At the tail of a kitchen unit's pull-out bread board, this crosspiece keeps a solid panel flat and guides it between walls 350 mm apart. The panel is 346 mm wide and 20 mm thick, can swell 3.6 mm in width, and ends in a central tongue 12 mm long and 6.3 mm thick; when the board is home, a rail 30 mm behind the panel's shoulder stops the crosspiece. Tracks 21.5 mm apart run above and below, and a loaded board presses its tail against the upper ones with 200 N. The works needs 2,000 a year.

To hold the panel flat, the strip's grain must run across the panel's, so it is a length of beech, 348 mm long, 30 mm front to back and 20 mm thick. Its length hardly changes with moisture, so it keeps 1 mm of play at each wall in any season. It guides the tail until the panel has swollen by 2 mm; at its widest, 349.6 mm, the panel stands 0.8 mm beyond the strip on each side and does the guiding itself, with 0.2 mm of play at each wall.

The groove is 6.5 mm wide and 12.5 mm deep, which leaves 0.2 mm across the tongue's thickness and 0.5 mm at its end, so the shoulder closes. The cheeks are 6.75 mm thick, and 17.5 mm of solid wood remains behind the groove to meet the stopping rail.

The groove runs out at both ends. A saw or cutter makes it in one pass, and the panel can swell along it, provided that glue is kept to the middle. The four edges of the rear face have a 1 mm chamfer, which helps the strip enter between walls and tracks.

CAD program (FreeCAD, mm):

```python
"""Rear strip. Origin: middle of the grooved face's lower edge."""

import FreeCAD as App
import Part
from FreeCAD import Vector

RELIEF = 0.5  # groove depth beyond the end of the panel's tongue
BOARD_W = 348
BOARD_T = 20
BOARD_EASE = 1
STRIP_W, STRIP_GROOVE, PANEL_TONGUE = 30, 6.5, 12

groove = Part.makeBox(
    BOARD_W,
    PANEL_TONGUE + RELIEF,
    STRIP_GROOVE,
    Vector(-BOARD_W / 2, -(PANEL_TONGUE + RELIEF), (BOARD_T - STRIP_GROOVE) / 2),
)

strip = Part.makeBox(BOARD_W, STRIP_W, BOARD_T, Vector(-BOARD_W / 2, -STRIP_W, 0))
front = min(strip.Faces, key=lambda face: face.CenterOfMass.y)
strip = strip.makeChamfer(BOARD_EASE, front.Edges).cut(groove)

result = strip
Part.show(result)
```
